This lever presses a roller against 1.75 mm filament, which a toothed wheel drives from the other side.

Datum: the lever's pivot, in the filament's plane; x away from the filament, y up, z toward the head's carriage. The pivot is a 5 mm sleeve from z = 3 to 13 mm, where the carriage face begins. The roller is a 623 bearing (3 × 10 × 4 mm) centred at (−3.25, 15.5, 0) mm. A spring, 7.5 mm across, presses the lever toward −x with 28 N at y = 33.5, z = 8 mm; a 5 mm sleeve runs through its middle and on through the lever. A filament guide fills the space below x = −3.1 mm from y = 27.5 to 39.5 mm. A shelf lies at y = −6.5 mm.

The roller must follow the filament 0.5 mm inward, and a finger must open it by 1 mm. Air is at 70 °C. Make 800 a year, two per printer.

The leverage comes from the given points: 28 N × 33.5 / 15.5 = 60 N on the filament. The lever has to carry that beside its own plane, with the roller standing out in front.

It is milled from 6061 aluminium, with outline, roller boss, pivot and thread in one set-up, so that roller and pivot stay parallel. The arm is 5.5 mm wide and 9.5 mm deep. At the roller the spring's moment is 28 × 18 = 504 N·mm, about 11 MPa in that section. The depth leaves 0.5 mm of play on the 10 mm sleeve.

The arm stands 1.5 mm off the guide, which lets the roller go in by about 0.6 mm. A heel 0.55 mm above the shelf stops the lever at about 4°, when the roller has opened by 1.1 mm. The tip reaches y = 59.5 mm, so a finger starts to open it with about 16 N. The spring's sleeve passes a 5.8 mm hole, with room for the swing.

CAD program (build123d, mm):

```python
"""Feed lever. The origin lies on its pivot, in the filament's plane; its heel meets the shelf when it is pulled open."""

from build123d import *

MOTOR_HOLES = 31
BEARINGS = {"6000": (10, 26, 8, 15.1), "608": (8, 22, 7, 12.5), "688": (8, 16, 5, 10.6), "623": (3, 10, 4, 5.2)}  # bore, outside, width, inner ring
BEAM_Z = 520
CHAIN = (24, 15)
CHAIN_R = 38
CHAIN_H = 2 * CHAIN_R + CHAIN[1]
CHAIN_FOOT = 1
CARRIAGE_Z = (509, BEAM_Z + CHAIN_H + CHAIN_FOOT)
SHELF_Z = (548, 558)
FEED_Z = 580
FILAMENT = 1.75
WHEEL_ROOT = 11
FEED_DY = -(WHEEL_ROOT + FILAMENT) / 2
ROLLER_DY = (BEARINGS["623"][1] + FILAMENT) / 2
PIVOT = (FEED_DY + MOTOR_HOLES / 2, FEED_Z - MOTOR_HOLES / 2)
LEVER_DX, LEVER_DY, LEVER_EYE, PINCH_DX, PINCH_Z, PINCH_HOLE = (3.3, 12.8), (7.5, 13), 9, 8, 598, 5.8
PIVOT_D = 5
LOW = (Align.CENTER, Align.CENTER, Align.MIN)
CUT = Mode.SUBTRACT
UP = (0, 0, 1)
DOWN = (0, 0, -1)
REAR = (1, 0, 0)
LEFT = (0, 1, 0)


def at(x, y, z, way=UP, x_way=None):
    """A place whose z axis points along way."""
    return Location(Plane((x, y, z), x_dir=x_way or (LEFT if way[0] else REAR), z_dir=way))


def boss(points, d, length, way=UP, mode=Mode.ADD):
    with Locations(*[at(*point, way) for point in points]):
        Cylinder(d / 2, length, align=LOW, mode=mode)


def drill(points, d, depth, way=DOWN):
    boss(points, d, depth, way, CUT)


def outline(points, mode=Mode.ADD):
    """A polygon in a sketch, whichever way round its points run."""
    points = [tuple(point)[:2] for point in points]
    area = sum(a[0] * b[1] - b[0] * a[1] for a, b in zip(points, points[1:] + points[:1]))
    return Polygon(*(points if area > 0 else points[::-1]), align=None, mode=mode)


roller = (ROLLER_DY - PIVOT[0], FEED_Z - PIVOT[1])
near, far, heel, tip = LEVER_DY[0] - PIVOT[0], LEVER_DY[1] - PIVOT[0], SHELF_Z[1] + 0.55 - PIVOT[1], CARRIAGE_Z[1] + 12 - PIVOT[1]
with BuildPart() as lever:
    with BuildSketch(Plane.XY.offset(LEVER_DX[0])) as profile:
        outline([(0, -2), (6, heel), (8, heel), (8, -2), (far, 8), (far, tip), (near, tip), (near, 0)])
        with Locations((0, 0), roller):
            Circle(LEVER_EYE / 2)
        fillet([profile.vertices().sort_by_distance(corner)[0] for corner in ((3, -4), (far, 8), (near, 4), (near, roller[1] - 4), (near, roller[1] + 4))], 3)
        fillet(profile.vertices().group_by(Axis.Y)[-1], 2)
        Circle(PIVOT_D / 2 + 0.05, mode=CUT)
    extrude(amount=LEVER_DX[1] - LEVER_DX[0])
    boss([(*roller, BEARINGS["623"][2] / 2)], 5, LEVER_DX[0])
    drill([(*roller, 0)], 3, LEVER_DX[1], UP)
    drill([(near, PINCH_Z - PIVOT[1], PINCH_DX)], PINCH_HOLE, far - near, REAR)

result = lever.part
```
